A shaking incubator swings a flat aluminium table round a 25 mm circle at up to 400 rpm, and this part sits between the table and each of the four pegs that carry its corners and stop it from turning. Heights are from the table's underside: the table has a 20 mm hole through its 6.35 mm thickness and a tray lying flat on top, while the 12 mm peg rises from a 34 mm wide shoulder at -3 mm, is cylindrical up to 3.5 mm and tapers to an 8 mm tip at 5.5 mm. The part must yield 0.26 mm sideways as the table warms to 65 °C, carry 120 N downward and 30 N sideways, let the table lift off for cleaning, and resist detergent and 70% ethanol; 2400 are needed a year.

The bush has to be soft sideways yet carry a corner, so I make it of rubber. EPDM stands 65 °C, detergent and ethanol.

The sleeve is 19.9 mm outside and 11.8 mm inside, which leaves 4.05 mm of rubber round the peg. The table's growth strains that by 0.26 / 4.05 = 6%. The bore is 0.2 mm smaller than the peg, so there is no play, but the table still pulls off by hand. The sleeve is bonded into the table and leaves with it.

A 30 mm flange, 3 mm thick, fills the space above the peg's shoulder. It carries 120 N on π/4 × (30² - 20²) = 393 mm², or 0.3 MPa. The sleeve ends 6 mm up, 0.35 mm below the tray.

A 2 mm chamfer opens the bore to 15.8 mm at the bottom, so the 8 mm tip finds its way in when the table is lowered. The shape has no undercut and comes straight out of a compression mould.

CAD program (FreeCAD, mm):

```python
"""Corner bush."""

import FreeCAD as App
import Part
from FreeCAD import Vector

BUSH_D, BUSH_H, BUSH_FLANGE, BUSH_T, PEG_D = 20, 6, 30, 3, 12  # rubber between table and pegs takes up the warm table's growth
BUSH_OUT = [(BUSH_FLANGE / 2, -BUSH_T), (BUSH_FLANGE / 2, 0), (BUSH_D / 2 - 0.05, 0), (BUSH_D / 2 - 0.05, BUSH_H, 0.5)]
BUSH_IN = [(PEG_D / 2 - 0.1, -BUSH_T, 2), (PEG_D / 2 - 0.1, BUSH_H)]


def outline(outer, bore):
    """The closed half section of a turned piece."""
    ring = [*outer, *bore[::-1]]
    corners = []
    for before, (r, z, *cut), after in zip([ring[-1], *ring], ring, [*ring[1:], ring[0]]):
        corner = Vector(r, 0, z)
        if cut:
            for p in (before, after):
                way = Vector(p[0] - r, 0, p[1] - z).normalize()
                corners.append(corner + way * cut[0])
        else:
            corners.append(corner)
    return Part.makePolygon([*corners, corners[0]])


piece = Part.Face(outline(BUSH_OUT, BUSH_IN)).revolve(Vector(0, 0, 0), Vector(0, 0, 1), 360)

result = piece
Part.show(result)
```
